Close the side of a rover's electronics box. The left and right sides have the same openings at the same distances fore and aft, and we'd like one part number.

Heights are from the ground, lengths from the rover's middle, positive to the rear.
- The panel lies on two corner posts at ±387, each with M5 nuts at heights 712 and 858.
- It fills the opening between end panels at ±397, from the deck at 686 to the roof at 898.
- A 120 mm fan goes behind it at (-220, 790), with M4 on a 105 mm square and a 114 mm air passage. Its guard is screwed on through the panel.
- At (0, 795) a plate with two 12 mm cable connectors, 44 mm apart, is screwed on from outside by M4 at ±58. It must come off without anyone reaching inside.

Dusty yard, light loads, a fan of 150 g. Four a year.

A flat sheet answers everything here, so there is no fold: 793 × 212 × 3 mm in 5052-H32, laser-cut. The opening is 794 mm long, and a sheet of that same length, if cut slightly long, jams between the end panels or holds them off their posts. So the panel is 1 mm shorter, which leaves 0.5 mm at each end. Being flat, the same blank serves both sides when turned over, and the openings stay at the same place fore and aft.

The connector plate must come off from outside, so its threads have to stay on the panel. Two 5.4 mm holes take pressed-in M4 clinch nuts, and 3 mm of sheet gives these a firm seat. The nuts go in from the inner face, which is the opposite face on the other side of the rover. So the cut sheet has one part number, but once the nuts are in, two of the four panels a year are left ones and two are right ones. Those holes are drilled, because a clinch nut needs a closer hole than the laser leaves. Between them a 90 × 40 mm window with 6 mm corners lets both connectors through with their wiring.

The fan gets its 114 mm opening and four 4.5 mm holes, so guard, panel and fan share the same screws. Four 5.5 mm holes fix the panel to the posts. The model leaves the outer edges square; after cutting they get a 0.3 mm chamfer on both faces, because hands meet them.

The model, in FreeCAD:

```python
"""Side panel."""

import FreeCAD as App
import Part
from FreeCAD import Vector


def grid(xs, ys):
    return [(x, y) for x in xs for y in ys]


def square(dx, dy, x=0, y=0):
    return grid((x - dx / 2, x + dx / 2), (y - dy / 2, y + dy / 2))


CLEAR = {2: 2.4, 3: 3.4, 4: 4.5, 5: 5.5, 6: 6.6, 8: 9}
CLINCH_HOLE = {4: 5.4, 5: 6.4}
BODY_Y = 400
DECK_Z = 686
ROOF_Z = 898
PANEL_T = 3
INNER_Y = BODY_Y - PANEL_T
END_GAP = 0.5  # play between the sheet and each end panel
PROFILE_SIZE = 20
POST_Y = INNER_Y - PROFILE_SIZE / 2
SIDE_SCREWS_Z = (712, 858)
FAN_AT = (-220, 790)
FAN_SCREWS = square(105, 105)
SOCKET_AT = (0, 795)
SOCKET_PLATE_SCREWS = grid((-58, 58), (0,))


def block(x0, x1, y0, y1, z0, z1, radius):
    box = Part.makeBox(x1 - x0, y1 - y0, z1 - z0, Vector(x0, y0, z0))
    upright = [e for e in box.Edges if e.BoundBox.ZLength > (z1 - z0) / 2]
    return box.makeFillet(radius, upright)


def pierce(shape, spots, d):
    """Holes along z through everything."""
    return shape.cut([Part.makeCylinder(d / 2, PANEL_T + 2, Vector(x, y, -1)) for x, y in spots])


p = block(END_GAP - INNER_Y, INNER_Y - END_GAP, DECK_Z, ROOF_Z, 0, PANEL_T, 2)
p = pierce(p, grid((-POST_Y, POST_Y), SIDE_SCREWS_Z), CLEAR[5])
p = pierce(p, [FAN_AT], 114)
p = pierce(p, [(FAN_AT[0] + x, FAN_AT[1] + y) for x, y in FAN_SCREWS], CLEAR[4])
p = p.cut(block(-45, 45, SOCKET_AT[1] - 20, SOCKET_AT[1] + 20, 0, PANEL_T, 6))
p = pierce(p, [(x, SOCKET_AT[1] + y) for x, y in SOCKET_PLATE_SCREWS], CLINCH_HOLE[4])

result = p
Part.show(result)
```
